Design the left half of an inverted-V tail that steadies a survey drone in pitch and yaw; 100 a year.

The datum is the left boom's axis at the tail's folding joint. The mirrored half meets this one 291 mm inboard, with the leading edge there 172 mm up, on two 6 mm carbon dowels, 36 long. A 14 mm carbon tube on the boom's axis ends 45 mm aft, and the 22 mm collar round it ends 19 mm aft. The heel of the collar's 3 mm latch lever reaches 21 mm aft and, when pressed, dips to 8.7 mm above the axis. The flap servo's lead comes through the tube. The pusher's propeller and the left rear lift propeller sweep the space ahead of the datum. The half carries a flap 259 mm long and 55 to 59 deep, moving 25° each way on a tape hinge 16 mm wide, and its 30 × 30 × 10 mm servo, 36 mm ahead of the hinge. An 8 × 3 mm magnet faces down 159 mm aft and 28 below, to hold the tail when folded. Air load: 23 N square to the surface.

Surface, boom end and servo bay merge here, which suits one hollow print. I sinter it in PA12 with the leg upright: 0.9 mm skin on the surface, 1.2 mm on the boom.

The leg slopes at 35.5° and bends into the apex on a 110 mm radius. Its section is 10 per cent thick, with a chord of 151 mm at the apex and 164 just inside the boom. There its leading edge lies 27 mm aft of the datum, clear of both propellers. A short fin continues outside the boom.

The tube sits 26 mm deep in a 14.2 mm bore. The air load's vertical part, about 19 N at 76 mm behind the collar, puts only 1.4 N m on it. The slot in the boom's top has its floor at 8.7 mm, just where the pressed lever's heel comes down, so a rough print can stop the lever early. The floor must go 0.4 mm lower, which still leaves 1.2 mm over the bore. Three ribs of 1.2 mm support the skin. Open lips take the hinge tape from below, so one line shows on top. The servo's posts run into the far skin, and the powder leaves through its bay.

CAD program (CadQuery, mm):

```python
"""Left tail.

It is drawn in the airframe's frame, where the brief's datum lies at (291, 515, 175), with x outboard, y aft and z up.
The finished part's origin lies 13 mm inboard, 83 aft and 4 below that datum, with x outboard down the leg, y aft and z out of the upper side.
"""

import cadquery as cq
import math

EDGE = 0.9  # trailing edges are this thick
BOOM_X, BOOM_Z = 291, 175  # axis of the boom tube
ROTOR_Y = 319
COLLAR_Y = 515
COLLAR_LONG = 19
TAIL_SLOPE, TAIL_ARCH, TAIL_DROOP = 35.5, 110, 2.5  # slope of the legs, radius of the apex, incidence
TAIL_TOP = 347  # leading edge at the apex
TAIL_LEAD, TAIL_CHORD, TAIL_THICK = (541, 600), (164, 151), 0.1  # at the boom and at the apex
TAIL_BOOM = [  # y, half width, top, bottom, fullness
    (COLLAR_Y + COLLAR_LONG, 10, 185, 165, 2),
    (565, 10, 184, 162, 2),
    (640, 9, 173, 152, 2),
    (700, 6, 164, 151, 2),
    (716, 0, 157, 157, 2),
]
FIN = [(-7, 0, 0), (0, 10, 0), (6, 30, 1), (12, 50, 3), (19, 73, 6), (25, 100, 12), (28, 122, 22)]  # past the boom, loss of chord in front and behind
FIN_COVER = ((11, 18), (612, 648), 0.3)  # past the boom, y, depth of its seam
WALL, SKIN = 1.2, 0.9  # body and booms; wings and tail
GAP = 0.6
BOND = 0.1
TUBE_FIT = 0.2
APEX_DOWELS, APEX_DOWEL = (0.25, 0.55), (6, 4, 36)  # the tail's halves are bonded on two carbon tubes at these fractions of the chord
TAIL_STUB = 14  # the ruddervators end this far from the booms' axes
BOOM_TUBE_D = 14
TUBE_IN_COLLAR = 16
STUB_LONG = 42
REAR_SADDLE = ROTOR_Y + 37
HINGE_DROP = 22
CHEEK_TOP = 17
SLOT_WIDE = 3.4
SLOT_FLOOR = 9
TAIL_FOLD = 181
TUBE_END = COLLAR_LONG - TUBE_IN_COLLAR  # the tube starts this far aft of the joint's face
MAGNET, STOW_Z = (8, 3), 161.5  # magnets under the fixed booms and the tail's hold the folded tail; height of the fixed ones
RUDDER_AT, RUDDER_LINK = 0.64, 262
HINGE_SUNK, HINGE_GAP, HINGE_BEVEL, STRIP_WIDE, STRIP_T = 1.1, 3, 9, 16, 0.1
SCOOP_X, SCOOP = (-2.5, 7.5), [(0, -9.5), (-10, -10.5), (-17, -14)]  # in the tail's lower skin, for horn and link at full throw
ROD_SPAN = 36
SERVO_X, SERVO_Y, SERVO_T, SERVO_LUGS, LUG_THICK = (-33, -3), (-23, 7), 10, ((-18, -27), (-18, 11)), 1.5
SERVO_POST = 20  # the posts for servo and cover reach this far from the servo's middle, into the far skin
COVER_X, COVER_Y, COVER_T, COVER_SCREWS, ARM_SLOT = (-40, 13), (-33, 17), 0.8, ((-35, 12), (8, -28)), ((-2.5, 9.2), 24)
PILOT = 1.7


def sin(degrees):
    return math.sin(math.radians(degrees))


def cos(degrees):
    return math.cos(math.radians(degrees))


def tan(degrees):
    return math.tan(math.radians(degrees))


def steps(first, last, count):
    return [first + (last - first) * k / count for k in range(count + 1)]


def faired(places, values):
    """A taut batten through the values, straight beyond its ends; it never overshoots."""
    gaps = [b - a for a, b in zip(places, places[1:])]
    rates = [(b - a) / gap for a, b, gap in zip(values, values[1:], gaps)]
    slopes = [rates[0], *(2 * p * q / (p + q) if p * q > 0 else 0 for p, q in zip(rates, rates[1:])), rates[-1]]

    def value(place):
        k = sum(p <= place for p in places) - 1
        if not 0 <= k < len(gaps):
            k = max(k, 0)
            return values[k] + slopes[k] * (place - places[k])
        t = (place - places[k]) / gaps[k]
        return values[k] + (values[k + 1] - values[k]) * t * t * (3 - 2 * t) + gaps[k] * t * (1 - t) * (slopes[k] * (1 - t) - slopes[k + 1] * t)

    return value


def last_inside(inside, start, end):
    """Walks from start toward end for as long as inside(place) holds."""
    for _ in range(26):
        middle = (start + end) / 2
        start, end = (middle, end) if inside(middle) else (start, middle)
    return start


def led_from(point, edge):
    """The edge, directed away from its end nearer to the point."""
    near = min(edge.startPoint(), edge.endPoint(), key=lambda end: (end - point).Length)
    lead_in = cq.Edge.makeLine(near - cq.Vector(0, 0, 5), near)
    return max(cq.Wire.assembleEdges([lead_in, edge]).Edges(), key=lambda part: part.Length())


def lofted(rows):
    """A solid through sections, each a row of points in a plane; a row that stays open is shut by a straight edge."""
    skin = cq.Face.makeSplineApprox(rows, tol=0.02, minDeg=3)
    rim = lambda point: min(skin.Edges(), key=lambda edge: edge.distance(cq.Vertex.makeVertex(*point.toTuple())))
    faces, ends = [skin], [[rim(row[len(row) // 2])] for row in (rows[0], rows[-1])]
    if rows[0][0] != rows[0][-1]:
        faces.append(cq.Face.makeRuledSurface(*(led_from(rows[0][k], rim(rows[1][k])) for k in (0, -1))))
        ends = [[edge, cq.Edge.makeLine(edge.endPoint(), edge.startPoint())] for edge, in ends]
    faces += [cq.Face.makeFromWires(cq.Wire.assembleEdges(end)) for end in ends]
    return cq.Workplane(obj=cq.Solid.makeSolid(cq.Shell.makeShell(faces)))


def aerofoil(s):
    """Signed square of the half thickness at the fraction s of the chord, for a thickness of 1 (NACA four-digit family)."""
    return s * (1 - s) * abs(1 - s) * (1.39 - 0.26 * min(s, 1)) ** 2


def sunk(square, a, b, depth):
    """The square of a half thickness, taken at that depth under the skin."""
    here = square(a, b)
    if not depth:
        return here
    steep = (square(a + 0.5, b) - square(a - 0.5, b)) ** 2 / 4 + (square(a, b + 0.5) - square(a, b - 0.5)) ** 2 / 4
    reach = math.sqrt(max(here + steep, 0)) - depth
    return reach * abs(reach) - steep


def foil_section(square, point, a, inside_y, depth, count):
    """The outline at station a, from the trailing edge over the top and back along the bottom."""
    lead = last_inside(lambda y: sunk(square, a, y, depth) > 0, inside_y, inside_y - 450)
    trail = last_inside(lambda y: sunk(square, a, y, depth) > (EDGE / 2 + 0.6 * depth) ** 2, inside_y, inside_y + 700)
    chord = [(lead + (trail - lead) * (1 - cos(turn)) / 2, turn) for turn in steps(-180, 180, 2 * count)]
    return [point(a, y, -math.copysign(math.sqrt(max(sunk(square, a, y, depth), 0)), turn) if turn else 0) for y, turn in chord]


def pod_loft(rows, ys, depth):
    """A boom through its rows; a row without width is a round end."""
    places = [row[0] for row in rows]
    wide2, high2, middle, full = (faired(places, values) for values in zip(*((w * w, (top - low) ** 2 / 4, (top + low) / 2, n) for _, w, top, low, n in rows)))

    def section(y):
        wide, high = (math.sqrt(sunk(lambda a, b: square(b) - a * a, 0, y, depth)) for square in (wide2, high2))
        radii = [(turn, (abs(sin(turn)) ** full(y) + abs(cos(turn)) ** full(y)) ** (-1 / full(y))) for turn in steps(0, 360, 32)]
        return [cq.Vector(BOOM_X + wide * r * sin(turn), y, middle(y) - high * r * cos(turn)) for turn, r in radii]

    return lofted([section(y) for y in ys])


def tail_boom_body(depth=0):
    front, tip = TAIL_BOOM[0][0] + 25 * depth, TAIL_BOOM[-1][0] - 0.3 - 16 * depth
    return pod_loft(TAIL_BOOM, [*steps(front, tip - 34, 10), *(tip - 0.9 * k * k for k in range(5, -1, -1))], depth)


TAIL_BEND = TAIL_ARCH * math.radians(TAIL_SLOPE)  # length of half the arch
TAIL_RUN = TAIL_BEND + (BOOM_X - TAIL_ARCH * sin(TAIL_SLOPE)) / cos(TAIL_SLOPE)  # from the apex to the boom
TAIL_END = TAIL_RUN - TAIL_STUB
fin_lines = [faired([TAIL_RUN - 50, *(TAIL_RUN + row[0] for row in FIN)], [0, *(row[k] for row in FIN)]) for k in (1, 2)]


def tail_row(run):
    """x, z, slope, leading edge and chord at that distance from the apex."""
    slope, straight = math.degrees(min(abs(run), TAIL_BEND) / TAIL_ARCH), max(abs(run) - TAIL_BEND, 0)
    drop = TAIL_ARCH * (1 - cos(slope)) + straight * sin(slope)
    share = drop / (TAIL_ARCH * (1 - cos(TAIL_SLOPE)) + (TAIL_RUN - TAIL_BEND) * sin(TAIL_SLOPE))
    x = TAIL_ARCH * sin(slope) + straight * cos(slope)
    return (math.copysign(x, run), TAIL_TOP - drop, math.copysign(slope, run), *(top + (low - top) * share for low, top in (TAIL_LEAD, TAIL_CHORD)))


def tail_y(run, s):
    *_, lead, chord = tail_row(run)
    front, back = (line(abs(run)) for line in fin_lines)
    return lead + front + (chord - front - back) * s


def tail_square(run, y):
    lead, trail = tail_y(run, 0), tail_y(run, 1)
    return aerofoil((y - lead) / (trail - lead)) * (TAIL_THICK * (trail - lead)) ** 2


def tail_point(run, y, half=0):
    x, z, slope, lead, _ = tail_row(run)
    half -= (y - lead) * tan(TAIL_DROOP)
    return cq.Vector(x + half * sin(slope), y, z + half * cos(slope))


def on_tail(run, y, side=1):
    return tail_point(run, y, side * math.sqrt(tail_square(run, y)))


def tail_plane_at(run, s):
    """On the chord at that fraction: x down the left leg, y aft, z out of its upper side."""
    return cq.Plane(tail_point(run, tail_y(run, s)), xDir=(cos(TAIL_SLOPE), 0, -sin(TAIL_SLOPE)), normal=(sin(TAIL_SLOPE), 0, cos(TAIL_SLOPE)))


def tail_loft(runs, depth=0):
    return lofted([foil_section(tail_square, tail_point, run, tail_y(run, 0.3), depth, 14) for run in runs])


def placed(shape, *frames):
    """The shape, set in each of those frames."""
    return cq.Workplane().newObject([shape.val().moved(frame) for frame in frames])


def block(xs, ys, zs):
    """A box between limits; a single number stands for that width about 0."""
    limits = [sorted(v) if isinstance(v, tuple) else (-v / 2, v / 2) for v in (xs, ys, zs)]
    return cq.Workplane(origin=tuple(sum(v) / 2 for v in limits)).box(*(high - low for low, high in limits))


def barrel(d, ends, axis="z", at=(0, 0)):
    """A cylinder along an axis between two ends; `at` gives the other two coordinates."""
    k = "xyz".index(axis)
    start = (*at[:k], ends[0], *at[k:])
    return cq.Workplane(("YZ", "ZX", "XY")[k], origin=start).circle(d / 2).extrude(ends[1] - ends[0])


def slab(xs, ys, zs, radius):
    """A block whose corners are round, seen along z."""
    return block(xs, ys, zs).edges("|Z").fillet(radius)


def prism(points, xs):
    """A polygon in y and z, drawn out along x."""
    return cq.Workplane("YZ", origin=(xs[0], 0, 0)).polyline(points).close().extrude(xs[1] - xs[0])


def turned(points):
    """A profile of radius and height, revolved about z."""
    return cq.Workplane("XZ").polyline(points).close().revolve(360, (0, 0, 0), (0, 1, 0))


def tilt(degrees):
    """A turn about x."""
    return cq.Location((0, 0, 0), (1, 0, 0), degrees)


OUT = cq.Location((0, 0, 0), (0, 1, 0), 90)
OVER = tilt(180)
TAIL_LEG = tail_plane_at(TAIL_END, 0.33).location  # at the ruddervator's outer end
APEX = [cq.Location(tail_point(0, tail_y(0, s)) - cq.Vector(0, 0, 0.6)) * OUT for s in APEX_DOWELS]
COLLAR = cq.Location((BOOM_X, COLLAR_Y, BOOM_Z))
FOLD = COLLAR * cq.Location((0, 0, -HINGE_DROP))
BOOM_MAGNET = cq.Location((BOOM_X, REAR_SADDLE, STOW_Z))
TAIL_MAGNET = FOLD * tilt(TAIL_FOLD) * FOLD.inverse * BOOM_MAGNET * OVER  # lies on the other when the tail is folded


class Control:
    """A ruddervator with its linkage. The hinge's x runs outboard along its axis, y aft under the upper skin."""

    def __init__(self, surface, chord, at, link, ends):
        top = lambda station, s: surface(station, chord(station, s), 1)
        along, aft = (top(ends[1], at) - top(ends[0], at)).normalized(), top(link, at + 0.03) - top(link, at - 0.03)
        normal = along.cross(aft).normalized()
        plane = cq.Plane(top(link, at) - normal * HINGE_SUNK, xDir=along, normal=normal)
        front, back = (plane.toLocalCoords(surface(link, chord(link, at) - ROD_SPAN + y, -1)) for y in COVER_Y)
        pitch = math.degrees(math.atan2(back.z - front.z, back.y - front.y))
        height = front.z * cos(pitch) - front.y * sin(pitch) + SERVO_T / 2 + COVER_T + 0.3
        rod = pitch - math.degrees(math.asin(height / ROD_SPAN))
        self.ends, self.hinge = ends, plane.location
        self.span = tuple(plane.toLocalCoords(top(end, at)).x for end in ends)
        self.servo = self.hinge * cq.Location((0, -ROD_SPAN * cos(rod), -ROD_SPAN * sin(rod))) * tilt(pitch)


RUDDER = Control(on_tail, tail_y, RUDDER_AT, RUDDER_LINK, (TAIL_BEND + 4.5, TAIL_END - 1.5))


def behind_hinge(xs, face):
    """All that lies aft of the fixed (face -1) or the moving (1) side of a hinge's gap, which opens downward."""
    gap = face * HINGE_GAP / 2
    return prism([(gap, 9), (gap, -1), (gap + face * 20 * tan(HINGE_BEVEL), -21), (90, -21), (90, 9)], xs)


def hinge_bar(xs):
    """The spars on both sides of the gap, set back from it, and the stock for the lips under which the tape is bonded."""
    inner, outer = STRIP_WIDE / 2 + TUBE_FIT, STRIP_WIDE / 2 + TUBE_FIT + SKIN
    half = [(outer, 9), (outer, -21), (inner, -21), (inner, -1.5)]
    return prism(half + [(-y, z) for y, z in half[::-1]], xs)


def strip_rebate(xs):
    return block(xs, STRIP_WIDE + 2 * TUBE_FIT, (-2.6, STRIP_T / 2))


def servo_bay():
    bay = slab((COVER_X[0] - 2, COVER_X[1] + 2), (COVER_Y[0] - 2, COVER_Y[1] + 2), (-12, -SERVO_T / 2 + WALL), 5)
    for at in (*SERVO_LUGS, *COVER_SCREWS):
        bay = bay.union(barrel(6, (-6, SERVO_POST), at=at))
    return bay


def servo_pocket():
    pocket = (
        slab((COVER_X[0] - 0.3, COVER_X[1] + 0.3), (COVER_Y[0] - 0.3, COVER_Y[1] + 0.3), (-12, -SERVO_T / 2), 4.3)
        .union(block((SERVO_X[0] - 0.3, 4), (SERVO_Y[0] - 0.3, SERVO_Y[1] + 0.3), (-6, SERVO_T / 2 + 0.3)))
        .union(block(*ARM_SLOT, (-6, 0)))
    )
    for x, y in SERVO_LUGS:
        pocket = pocket.union(block((x - 4.3, x + 4.3), (y - 4.5, y + 4.5), (-6, LUG_THICK / 2)))
        pocket = pocket.union(barrel(PILOT, (0, 6.5), at=(x, y)))
    for at in COVER_SCREWS:
        pocket = pocket.union(barrel(PILOT, (-6, 1.5), at=at))
    return pocket


def magnet_boss():
    return turned([(0, 0), (MAGNET[0] / 2 + 1.3, 0), (MAGNET[0] / 2 + 2, MAGNET[1] + 6), (0, MAGNET[1] + 6)])


def magnet_pocket():
    return barrel(MAGNET[0] + 2 * BOND, (-1, MAGNET[1]))


def fin_seam():
    """A shallow groove on the fin that only draws the outline of a cover; nothing opens there."""
    (inner, outer), (front, back), depth = FIN_COVER
    plane = tail_plane_at(TAIL_RUN, 0)
    rows = [[on_tail(TAIL_RUN + past, y) - plane.zDir * depth for past in steps(inner - 1, outer + 1, 6)] for y in steps(front - 1, back + 1, 12)]
    above = cq.Solid.extrudeLinear(cq.Face.makeSplineApprox(rows, tol=0.02, minDeg=3), plane.zDir * 2)
    front, back = front - plane.origin.y, back - plane.origin.y
    outline = block((inner, outer), (front, back), 30).cut(block((inner + GAP, outer - GAP), (front + GAP, back - GAP), 30))
    return placed(outline, plane.location).intersect(cq.Workplane(obj=above))


def make_left_tail():
    """One leg of the tail with its boom and the fin outside this."""
    inner_end = tail_plane_at(RUDDER.ends[0] - 1.5, RUDDER_AT).location
    reach = (RUDDER.span[0] - 20, RUDDER.span[1] + 20)

    hinge = hinge_bar(reach).union(block((SCOOP_X[0] - WALL, SCOOP_X[1] + WALL), (SCOOP[-1][0], 0), (-21, SCOOP[0][1] + WALL)))
    fittings = placed(hinge, RUDDER.hinge).cut(placed(block((-30, -0.5), 200, 60), inner_end))
    for run in (RUDDER.ends[0] - 1.5, 138, 200):
        rib = placed(block((-WALL, 0), (-5, 175), 40), tail_plane_at(run, 0).location)
        for s in (0.15, 0.3, 0.45):
            rib = rib.cut(placed(barrel(9, (-3, 3), "x"), tail_plane_at(run, s).location))
        fittings = fittings.union(rib)
    fittings = (
        fittings
        .union(placed(servo_bay(), RUDDER.servo))
        .union(placed(block(40, APEX_DOWEL[0] + 3, (0, APEX_DOWEL[2] / 2 + 2)), *APEX))
    )
    room = tail_loft(steps(WALL, TAIL_END - WALL, 40), SKIN).cut(fittings)

    holes = (
        placed(behind_hinge(reach, -1).union(strip_rebate(reach)), RUDDER.hinge)
        .cut(placed(block((-30, 0), 400, 80), inner_end))
        .cut(placed(block((0, 60), 400, 80), TAIL_LEG))
        .union(placed(prism([*SCOOP, (SCOOP[0][0], SCOOP[-1][1])], SCOOP_X), RUDDER.hinge))
        .union(placed(servo_pocket(), RUDDER.servo))
        .union(placed(block((-3, TAIL_STUB - 1), 30, 6), TAIL_LEG))  # the way of the servo's lead and of the powder
        .union(placed(barrel(APEX_DOWEL[0] + 2 * BOND, (-1, APEX_DOWEL[2] / 2 + 0.5)), *APEX))
        .union(placed(barrel(BOOM_TUBE_D + 2 * BOND, (0, TUBE_END + STUB_LONG), "y"), COLLAR))
        .union(placed(barrel(10, (0, 55), "y", (0, -1)), COLLAR))
        .union(placed(block(SLOT_WIDE + 0.6, (0, COLLAR_LONG + 6), (SLOT_FLOOR - 0.3, CHEEK_TOP)), COLLAR))  # clears the lever's heel
        .union(placed(magnet_pocket(), TAIL_MAGNET))
    )

    tail = (
        tail_loft([*steps(0, TAIL_RUN - 20, 32), *(TAIL_RUN + past for past in steps(-14, FIN[-1][0], 21))])
        .union(tail_boom_body())
        .union(placed(magnet_boss(), TAIL_MAGNET))
        .cut(room)
        .cut(tail_boom_body(WALL))
        .cut(holes)
        .cut(fin_seam())
    )
    return placed(tail, TAIL_LEG.inverse)


result = make_left_tail()
```
